An infrared emitter and detector look through this cover to see whether a tall plate stands beside them, and it keeps splashes off their board. It fills a notch in the top of a plastic post, open to the front and top, 16.1 mm wide, 9 mm high and 3.5 mm deep at its floor, with walls that lean outward 0.5°. Depths count from the foot of the post's front face, which leans back 0.5° and so lies at 0.13 mm depth beside the notch's floor and at 0.21 mm at the top; heights count from the notch's floor. The board comes up through that floor and is 12 mm wide and 7.5 mm high with its front at 2.65 mm depth, the two sensors sit 3.3 mm either side of the middle at 6.2 mm height, and an opaque rib 2.4 mm wide and 7.5 mm high, with the same draft, stands between them from 1.25 mm depth. The post's upper front edge has a 1 mm chamfer that guides plates in, and the cover must continue it; expect 70% ethanol, warmth from a block at 100 °C, and 3,000 pieces a year.

The cover has to pass infrared yet hide the electronics, which black infrared-clear polycarbonate does. Injection moulding gives the clean optical face and the thin walls in one step.

It is a cap of 16 x 9 x 3.25 mm, open at the back and below, so the board and its parts fit inside, and it leaves 0.05 mm for glue at the sides and back by the notch's floor, which the drafts widen to as much as 0.16 mm at the top. Its face sits only 0.07 mm behind the post's at the notch's floor and flush with it just under the chamfer, so a passing plate can scrape it there. Before the mould is made, the face must go back another 0.2 mm, which leaves a front wall of 0.8 mm and needs a chamfer of 0.8 mm to stay in line with the post's.

The front wall is 1 mm thick. That brings its inner face to within 0.05 mm of the rib's foot and 0.12 mm of its top, so little light can cross from emitter to detector in front of the rib. Above the rib a slit of 0.4 mm stays open, and some light can cross there, so the threshold for a plate must be set above what the detector reads with the cap glued in and no plate. The inside is 13.8 mm wide and clears the 12 mm board. A 1 mm chamfer carries on the post's lead-in, and 0.5° of draft lets the cap leave the mould.

CAD program (CadQuery, mm):

```python
"""Sensor window."""

import math

import cadquery as cq

DRAFT = 0.5
RIM_Z = 36
POST_X = 64.8
POST_T = 4.9
POST_Z = 45
POST_LEAD = 1
WINDOW_Y, WINDOW_FRONT, WINDOW_BACK = 8, POST_X + 0.2, 68.3
WINDOW_WALL = 1
GLUE = 0.05


def window_outside():
    """Built back from its front face, which lies at 0.2 mm depth, and up from the notch's floor; the post's lead-in runs on across it."""
    depth = WINDOW_BACK - GLUE - WINDOW_FRONT
    width, height = 2 * WINDOW_Y, POST_Z - RIM_Z
    inset = depth * math.tan(math.radians(DRAFT))
    return (
        cq.Workplane("YZ", origin=(0, 0, height / 2))
        .rect(width - 2 * inset, height - 2 * inset)
        .workplane(offset=depth)
        .rect(width, height)
        .loft(ruled=True)
        .faces("<X")
        .edges(">Z")
        .chamfer(POST_LEAD)
    )


# The room for emitter, baffle and detector
room_width = 2 * (WINDOW_Y - WINDOW_WALL - 0.1)
room_top = POST_Z - RIM_Z - WINDOW_WALL - 0.1
room_growth = POST_T * math.tan(math.radians(DRAFT))
room = (
    cq.Workplane("YZ", origin=(WINDOW_WALL, 0, room_top - POST_Z / 2))
    .rect(room_width, POST_Z)
    .workplane(offset=POST_T)
    .rect(room_width + 2 * room_growth, POST_Z + 2 * room_growth)
    .loft(ruled=True)
)

result = window_outside().cut(room)
```
